The winch of a lifting mast needs a rope drum, 200 a year. It winds 3,983 mm of 3 mm steel rope, which mustn't be bent round less than 60 mm or lie in more than one layer. The 25 mm shaft turns at 75 rpm and drives through a key 8 mm wide and 50 mm long that stands 3 mm proud. Rated torque is 67 N m, with peaks of 101. The rope should run at 0.25 m/s or more and pull at least 1,600 N at rated torque. Between the bracket's cheeks there are 90 mm, of which the reducer's screw heads take 4.4 at the thin flange's end, with 110 mm free across. The rope's end must be held and be replaceable.

Speed and pull bracket the diameter. On a 69 mm barrel the rope's centre runs at 72 mm: 283 mm/s, and 67 / 0.036 = 1,860 N. That is also 24 rope diameters.

The lift takes 3,983 / 226 = 17.6 turns. Between the flanges there are 69 mm, room for 23 turns in one layer, so several turns always stay on and their friction spares the rope's fastening. The whole drum is 82 mm long.

It is turned from C45 bar. One flange is 9 mm thick because the rope's tail passes through it, where an M5 screw from the rim clamps it. The other needs only 4 mm. Both are 90 mm across, to keep the rope on.

The keyway is broached right through. At peak torque the key carries 101 / 0.0125 = 8.1 kN over about 42 x 3 mm, or 64 MPa. An M8 set screw stops the drum from creeping along the shaft.

That screw sits 16 mm from the thick flange's outer face. Its hole, rounded mouth included, ends at 21 mm, under the first four turns, which always stay on; so the screw goes in before the rope. At 66 mm, toward the thin flange, the loaded rope would run over the hole's edge near the top of the lift.

At the tail's hole the rope turns into the flange far more tightly than round 60 mm, though with little pull left in it. Both mouths are rounded to a radius of 1 mm, as sharp ones would cut into the rope. To make room for its round, the tail's hole lies 37.3 mm from the axis: the round then ends 0.2 mm clear of the barrel.

CAD program (FreeCAD, mm):

```python
"""Drum. The rope's tail goes through the thick flange, where a set screw clamps it"""

import FreeCAD as App
import Part
from FreeCAD import Vector

LEFT = Vector(-1, 0, 0)
USER = Vector(0, -1, 0)
UP = Vector(0, 0, 1)
DRUM_D = 69
DRUM_FLANGE_D = 90
DRUM_L = 82
DRUM_FLANGES = (9, 4)
DRUM_BORE = 25
DRUM_TAIL_R = 37.3  # its rounded mouth just clears the barrel
DRUM_TAIL_D = 3.2
DRUM_SCREW_X = 16  # under the turns that always stay on
DRUM_MOUTH_R = 1
KEY_W = 8
KEYWAY = 15.8


def turned(profile):
    """Revolves (diameter, z) about Z."""
    points = [Vector(d / 2, 0, z) for d, z in profile]
    face = Part.Face(Part.makePolygon(points + points[:1]))
    return face.revolve(Vector(0, 0, 0), UP, 360)


a, b = DRUM_FLANGES[0], DRUM_L - DRUM_FLANGES[1]
part = turned([(DRUM_BORE + 1, 0), (DRUM_FLANGE_D, 0), (DRUM_FLANGE_D, a), (DRUM_D, a), (DRUM_D, b), (DRUM_FLANGE_D, b), (DRUM_FLANGE_D, DRUM_L),
               (DRUM_BORE + 1, DRUM_L), (DRUM_BORE, DRUM_L - 0.5), (DRUM_BORE, 0.5)])
part = part.cut(Part.makeBox(KEYWAY, KEY_W, DRUM_L, Vector(0, -KEY_W / 2, 0)))
part = part.cut(Part.makeCylinder(DRUM_TAIL_D / 2, a, Vector(DRUM_TAIL_R, 0, 0), UP))
part = part.cut(Part.makeCylinder(5 / 2, DRUM_FLANGE_D / 2 - DRUM_TAIL_R, Vector(DRUM_FLANGE_D / 2, 0, a / 2), LEFT))
part = part.cut(Part.makeCylinder(8 / 2, DRUM_D / 2 + 1, Vector(0, DRUM_D / 2 + 1, DRUM_SCREW_X), USER))
part = part.removeSplitter()

# The rope touches the mouths of the tail's hole and the shaft screw's
mouths = (Vector(DRUM_TAIL_R, 0, a), Vector(0, DRUM_D / 2, DRUM_SCREW_X))
edges = [e for e in part.Edges if any((e.CenterOfMass - mouth).Length < 0.5 for mouth in mouths)]
result = part.makeFillet(DRUM_MOUTH_R, edges)
Part.show(result)
```
